This is the root of a folding, pull-off handle that works a switch from a recess in an outdoor cabinet. We build 1,200 a year.

Let z = 0 be the wall's face, positive outward, on the hub's axis. The hub ends in a 19 mm hexagon from z = −63 to −47, with a detent groove at z = −55. An M6 × 14 ball plunger in your part must snap into it, on the side away from the stowed arm.

The arm is 9.53 mm thick and 20 mm wide with a round end. It pivots on a 6 × 40 mm spring pin across the axis at z = −9. Stowed, it dips 56° inward; from there it swings out through 160°. Your part must stop it at both ends.

Keep within 28 mm of the axis, where a fixed staple passes, and below z = 6, where the cover shuts. Design for 90 N m about the axis.

A blind hexagon and a shaped slot would be slow to machine, so both are cast in. Investment-cast stainless 304 stands the weather bare. Only the pivot hole and the plunger's M6 thread are cut afterwards.

The body is 40 mm across, to suit the pin, and ends at z = 1. The hexagon is 19.3 mm across flats and 17 mm deep, so it slips over the hub by hand. Around its corners the wall is nearly 9 mm: ample for 90 N m.

The slot is 10.33 mm wide, 0.8 over the arm. Its floor follows the arm's two end positions and so forms both stops. On the stowed side it passes only 2.6 mm from the end of the hexagon, which is the thinnest place.

A flat pad, 20 mm wide, gives the drill and plunger a square start. Its corners reach 23 mm from the axis, clear of the staple.

The model, in build123d:

```python
"""Handle socket. Fits the 19 mm hexagon; after switching it is pulled off by hand, and set back by two flats to be stowed."""

from math import atan2, cos, degrees, hypot, radians, sin
from build123d import *

HEAVY = 9.53
SEAT_BLEND = 0.5
HUB_HEX = 19
HEX_OUT = (-63, -47)
ARM_DIP = 56
ARM_SWING = 160
SOCKET_D = 40
ROOT_OUT = -9
ARM_W = 20
CLEVIS = HEAVY + 0.8
ARM_PIN = (6, 40)
SCREW_PAD_W = 20
DETENT = (6, 14)


def polar(radius, angle, about=(0, 0)):
    return (about[0] + radius * cos(radians(angle)), about[1] + radius * sin(radians(angle)))


CUT = Mode.SUBTRACT
PLANES = {"X": (Plane.YZ, (1, 0, 0)), "Y": (Plane.XZ, (0, 1, 0)), "Z": (Plane.XY, (0, 0, 1))}


def outline(*corners):
    """A polygon of corners (u, v), or (u, v, radius) where they are rounded."""
    with BuildSketch() as shape:
        Polygon(*[corner[:2] for corner in corners], align=None)
        for u, v, radius in (corner for corner in corners if len(corner) == 3):
            fillet(shape.vertices().sort_by_distance((u, v, 0))[0], radius)
    return shape.sketch


def rect(u0, u1, v0, v1, radius=0):
    with BuildSketch() as shape:
        with Locations(((u0 + u1) / 2, (v0 + v1) / 2)):
            Rectangle(abs(u1 - u0), abs(v1 - v0))
        if radius:
            fillet(shape.vertices(), radius)
    return shape.sketch


def circles(d, *centres):
    with BuildSketch() as shape:
        with Locations(*(centres or [(0, 0)])):
            Circle(d / 2)
    return shape.sketch


def slot(width, *points):
    """A band with round ends along a line of points."""
    with BuildSketch() as shape:
        for a, b in zip(points, points[1:]):
            with Locations(((a[0] + b[0]) / 2, (a[1] + b[1]) / 2)):
                SlotCenterToCenter(hypot(b[0] - a[0], b[1] - a[1]), width, rotation=degrees(atan2(b[1] - a[1], b[0] - a[0])))
    return shape.sketch


def hexagon(flats):
    with BuildSketch() as shape:
        RegularPolygon(flats / 2, 6, major_radius=False)
    return shape.sketch


def prism(sketch, axis, start, end, mode=Mode.ADD):
    """Extrudes a sketch along an axis. Its u and v are y and z for "X", x and z for "Y", x and y for "Z"."""
    plane, way = PLANES[axis]
    extrude(Pos(Vector(way) * start) * (plane * sketch), end - start, dir=way, mode=mode)


def inside_corners(builder):
    """The hollow edges that the last feature left."""
    return builder.edges(Select.LAST).filter_by(lambda edge: edge.is_interior)


def handle_socket_casting():
    with BuildPart() as casting:
        prism(circles(SOCKET_D), "Z", HEX_OUT[0], ROOT_OUT + ARM_W / 2)
        chamfer(casting.edges().filter_by(GeomType.CIRCLE), 1.5)
        prism(rect(-SCREW_PAD_W / 2, SCREW_PAD_W / 2, HEX_OUT[0] + 2.5, ROOT_OUT - 8, 5), "Y", -SOCKET_D / 2 - 1, 0)  # pad for the detent
        fillet(casting.edges(Select.NEW), SEAT_BLEND)
        prism(hexagon(HUB_HEX + 0.3), "Z", HEX_OUT[0], HEX_OUT[1] + 1, CUT)
        fillet(inside_corners(casting), SEAT_BLEND)
        ends = [polar(60, angle, (0, ROOT_OUT)) for angle in (-ARM_DIP, ARM_SWING - ARM_DIP)]  # the slot's floor stops the arm both ways
        with BuildSketch(Plane.YZ):
            add(slot(ARM_W + 0.1, ends[0], (0, ROOT_OUT), ends[1]))
            add(outline(ends[0], (60, 60), ends[1], (0, ROOT_OUT)))
        extrude(amount=CLEVIS / 2, both=True, mode=CUT)
        fillet(inside_corners(casting), SEAT_BLEND)
    return casting.part


with BuildPart() as socket:
    add(handle_socket_casting())
    prism(circles(ARM_PIN[0], (0, ROOT_OUT)), "X", -SOCKET_D, SOCKET_D, CUT)
    prism(circles(DETENT[0], (0, sum(HEX_OUT) / 2)), "Y", -SOCKET_D, 0, CUT)  # M6

result = socket.part
```
